The battery opening in the underside of a remote needs a cover that the owner takes off by hand, perhaps twice a year, and that stays on when the remote is dropped. 50,000 a year.

Datum: centre of the opening on the outer face, z into the remote.

- Opening: 46 (x) by 26 (y), corners of 1, in a wall 1.4 thick.
- Inside, small seats at both x ends stop the cover at z = 1.4.
- On each long side two ribs, 1.3 thick at x = ±1.8, start at y = ±13 and run outward; their tops are at z = 8.
- Two AAA cells, up to 10.5 across, lie along x at y = ±5.4, z = 6.7. Springs press them lengthwise, but only the cover lies under them: in a drop their 23 g push on it.

The outer face should end flush. Above the ribs there is room up to z = 13.

A squeeze latch on each long side holds the door, which is a single ABS moulding. The remote's bottom must make room for the latches (see the end).

The plate is 45.7 x 25.7 x 1.4: flush outside, with 0.15 of gap all round. In the middle of each long side stands a latch, 1 thick, and 16 wide at its foot and 15 at its top. Its first leg rises from the plate at y = 10.9 to 11.9, 0.25 clear of the largest cells, folds over at z = 10 and comes down again outside, with 1 between the legs, and 1.3 at the foot, where the outer leg thins to 0.7. The middle 8 of the outer leg reach out as a button, flush with the remote's flank. On either side of the button a barb lies 0.6 over the remote's floor.

Thumb and finger press both buttons in, and the door comes straight out. The outer leg is 9.5 long and tilts as it bends: the barb's crest, 1.9 above the foot, moves by only 1 - 1.5 x 1.9/9.5 = 0.7 of the foot's way. With 1 of room at the foot the barb would move by 0.7, too little to spare for the scatter of two mouldings; with 1.3 it moves by 0.9, and 0.3 is spare. It lets go when the foot has moved by 0.6/0.7 = 0.86. A push at the foot bends both legs with a lever that grows to 9.5 at the fold, so each bends by half of that over 9.5 of length, which takes 2300 x 15.5 x 1³ x 0.43/(4 x 9.5³) = 4.5 N at the button's foot. Pressed home, by 1.3, the leg is strained by 1.5 x 1 x 0.65/9.5² = 1.1 %, which ABS takes for a few changes a year.

The barb's upper side leads in at about 32°. Its underside is square, so only the buttons free it, without a tool. A notch 6 wide at one end takes the fingernail. The mould's steel reaches up between each latch's legs and under its barbs, so no slide is needed; the latch's ends lean by 3°, as the mould's halves shut on each other there. Below the barbs' underside the button's ends lean the other way, to let the steel out downward: if they narrowed upward there too, the button's foot would stand 0.08 proud and lock it in. A plate edge only 0.08 proud of the first leg would catch that steel, so the plate is cut back to y = 11.4 over the latch's width, and the leg's outer face runs unbroken from z = 0.

Plain snap hooks on the ribs, 6 wide and 1.1 thick, are too weak for a drop. Bent by 0.55 over 7.6 of length, each presses with 2300 x 6 x 1.1³ x 0.55/(4 x 7.6³) = 5.8 N; with an underside 31° off the pull and friction of 0.3, the two let go at 2 x 5.8 x 1.11 = 13 N. A fall of 0.75 m that ends within 3 mm makes the cells push with 0.023 x 9.81 x 0.75/0.003 = 56 N. Flat on its back the floor holds the door, but on an edge only its catches do. In the fall each latch holds 28 N, 3 outside the middle of its first leg: 28 x 3/(15 x 1²/6) = 34 MPa, where ABS yields at about 40. The load also swings the barbs outward, further over the floor.

This is asked of the designer of the remote's bottom, and the door fits only with it:

- The four ribs go.
- Over x = ±8.2 the opening grows to y = ±14.05. Beside it the floor is flat inside out to y = ±15, without a fillet; this takes 0.2 off the flank's inside and leaves 1.2.
- Over x = ±4.2 a notch for each button runs from the opening out through the flank, up to z = 5.3.

CAD program (build123d, mm):

```python
"""Cell door. The origin is the remote's centre on its outer face: the opening's centre, the brief's datum, lies at x = -36."""

import math
from build123d import *

SIDES = (1, -1)  # left, right
DRAFT = 0.6
SHUT_OFF = 3  # lean of the edges along which the mould's halves shut on each other
REMOTE_H = 15
REMOTE_WALL = 1.4
CELL_DOOR, DOOR_LATCH_W, DOOR_BUTTON_W = (-59, -13, -13, 13), 16, 8


def flat_face(edges):
    face = Face(Wire(edges))
    return face if face.normal_at().Z > 0 else -face


def outline(*corners):
    """A sketch through corners (x, y), or (x, y, radius) where one is rounded."""
    points, runs = [Vector(c[0], c[1]) for c in corners], []
    for k, (corner, p) in enumerate(zip(corners, points)):
        r = corner[2] if len(corner) > 2 else 0
        a, b = (points[k - 1] - p).normalized(), (points[(k + 1) % len(points)] - p).normalized()
        half = math.radians(a.get_angle(b)) / 2
        runs.append([p + a * (r / math.tan(half)), p + (a + b).normalized() * (r / math.sin(half) - r), p + b * (r / math.tan(half))] if r else [p])
    edges = []
    for run, following in zip(runs, runs[1:] + runs[:1]):
        if len(run) > 1:
            edges.append(Edge.make_three_point_arc(*run))
        if (run[-1] - following[0]).length > 1e-6:
            edges.append(Edge.make_line(run[-1], following[0]))
    return flat_face(edges)


def rect(x0, x1, y0, y1, r=0):
    return outline((x0, y0, r), (x1, y0, r), (x1, y1, r), (x0, y1, r))


def plates(w, h, *places, r=0):
    return [rect(x - w / 2, x + w / 2, y - h / 2, y + h / 2, r) for x, y in places]


def prism(sketch, z0, z1, angle=DRAFT, on=Plane.XY):
    """Extrudes sketches from z0, where they have their size, to z1; they narrow on the way by the draft angle."""
    solids = []
    for face in [f for s in (sketch if isinstance(sketch, list) else [sketch]) for f in s.faces()]:
        with BuildPart() as body:
            extrude(Pos(0, 0, z0) * face, z1 - z0, dir=(0, 0, 1))
            if angle:
                draft(body.faces().filter_by(lambda f: abs(f.normal_at().Z) < 0.1), Plane((0, 0, z0), z_dir=(0, 0, z1 - z0)), angle)
        solids.append(on.location * body.part.solid())
    return solids


def pad(sketch, z0, z1, angle=DRAFT, on=Plane.XY):
    add(prism(sketch, z0, z1, angle, on))


def pocket(sketch, z0, z1, angle=DRAFT, on=Plane.XY):
    add(prism(sketch, z0, z1, angle, on), mode=Mode.SUBTRACT)


def keep(sketch, z0, z1, angle=DRAFT, on=Plane.XY):
    add(prism(sketch, z0, z1, angle, on), mode=Mode.INTERSECT)


x0, x1, y0, y1 = CELL_DOOR
edge, middle = y1 - 0.15, (x0 + x1) / 2
leg, catch = y1 - 2.1, REMOTE_WALL + 0.1  # the latches pass cells of 10.5 with 0.25 to spare, and hold on the remote's floor
latch = [(leg, 0), (leg + 0.1, 10, 1.2), (leg + 2.9, 10, 1.2), (leg + 3, catch + 1.6), (leg + 3.75, catch + 0.4), (leg + 3.75, catch), (leg + 3, catch), (leg + 3, 0),
         (leg + 2.3, 0), (leg + 2, 2), (leg + 1.9, 9, 0.3), (leg + 1.1, 9, 0.3), (leg + 1, 0)]  # the outer leg's foot is cut back inside, as it moves further than the barb
button = [(leg + 2.5, 0), (leg + 4.9, 0), (leg + 6.05, 5), (leg + 4.85, 5), (leg + 4.15, 2), (leg + 2.5, 2)]  # its face leans like the remote's flank
with BuildPart() as door:
    pad(rect(x0 + 0.15, x1 - 0.15, -edge, edge, 1), 0, REMOTE_WALL, 0)
    half = DOOR_LATCH_W / 2 + 0.5
    pocket([rect(middle - half, middle + half, s * (leg + 0.5), s * 20) for s in SIDES], 0, REMOTE_WALL, 0)  # the latches' outer legs swing in here
    # The button's ends lean both ways from the barbs' underside, as the steel beside them comes from below up to there
    for profile, width, z0, z1 in ((latch, DOOR_LATCH_W, 0, REMOTE_H), (button, DOOR_BUTTON_W, catch, REMOTE_H), (button, DOOR_BUTTON_W, catch, 0)):
        with BuildPart():
            pad([outline(*[(s * y, *more) for y, *more in profile]) for s in SIDES], x0, x1, 0, Plane.YZ)
            keep(plates(width, 40, (middle, 0)), z0, z1, SHUT_OFF)
    pocket(rect(x1 - 1.6, x1 + 1, 4, 10, 0.6), 0, REMOTE_WALL, 0)  # for a fingernail

result = door.part
```
